A thin braided loom, 3.4 mm across, leaves the electronics at an exoskeleton's knee and loops past the joint down to the foot. It needs a firm hold just before the loop, or every step will tug at its plug.

Datum is the flat face of the thigh link. The loom's centre must lie 40 mm above it, parallel to the face. One M3 thread is available in the link, 10 mm to the side of the loom's line; it is 12 mm deep.

Allow for a 20 N tug in any direction along the face. The technician must be able to lay the finished loom, plugs and all, without threading it through. Each machine has two knees, so we need 100 a year.

The loom arrives with its plugs on, so the hold has to open. A 3.4 mm bore with a 1.9 mm slit above it lets the braid be squeezed in and keeps it from lifting out. Alone it doesn't stop the loom sliding lengthwise: the bore is as wide as the braid, so there is no squeeze to take the 20 N along the loom, and the plug would feel it. Two cable ties, 2.5 mm wide, take that tug: once the loom is laid, they are pulled tight round the braid, one against either end of the bore.

Under the bore stands a solid post, 7.4 × 8 mm. A 20 N tug 33 mm above the foot's shoulder gives 0.66 N m, about 9 MPa. PA12 bears more than 40, so there is no need for metal.

The foot reaches 14 mm to the side for the single M3 screw. I make it 7 mm thick, as the whole tipping moment passes through it. An M3 × 16 then still has 9 mm of thread in the link.

Printing from nylon powder gives post, bore and slit in one go, without a mould that 100 pieces a year wouldn't repay. It is dyed black.

The part in FreeCAD (millimetres):

```python
"""Knee cable post."""

import FreeCAD as App
import Part
from FreeCAD import Vector

CLEAR = {2: 2.4, 3: 3.4, 4: 4.5, 5: 5.5, 6: 6.6}
SOLE_D = 3.4
CLIP_L = 8
CLIP_TAB = 10
OUTLET_H = 40
OUTLET_TAB_T = 7


def cross_edges(shape, z):
    """The edges along x at height z."""
    return [e for e in shape.Edges if abs(e.CenterOfMass.z - z) < 0.01 and e.BoundBox.YLength < 0.01]


bore = SOLE_D
height = OUTLET_H
tab = OUTLET_TAB_T

half = bore / 2 + 2
top = height + half - 1
section = [(-half, 0), (CLIP_TAB + 4, 0), (CLIP_TAB + 4, tab), (half, tab), (half, top), (-half, top)]
points = [Vector(-CLIP_L / 2, y, z) for y, z in section]
clip = Part.Face(Part.makePolygon(points + points[:1])).extrude(Vector(CLIP_L, 0, 0))
clip = clip.makeFillet(1, cross_edges(clip, tab))
clip = clip.makeFillet(2, cross_edges(clip, top))

# a cable tie round the braid at each end stops it sliding
clip = clip.cut(Part.makeCylinder(bore / 2, 2 * CLIP_L, Vector(-CLIP_L, 0, height), Vector(1, 0, 0)))
slot = 0.55 * bore
clip = clip.cut(Part.makeBox(2 * CLIP_L, slot, half, Vector(-CLIP_L, -slot / 2, height)))
clip = clip.cut(Part.makeCylinder(CLEAR[3] / 2, tab + 2, Vector(0, CLIP_TAB, -1)))

result = clip.removeSplitter()
Part.show(result)
```
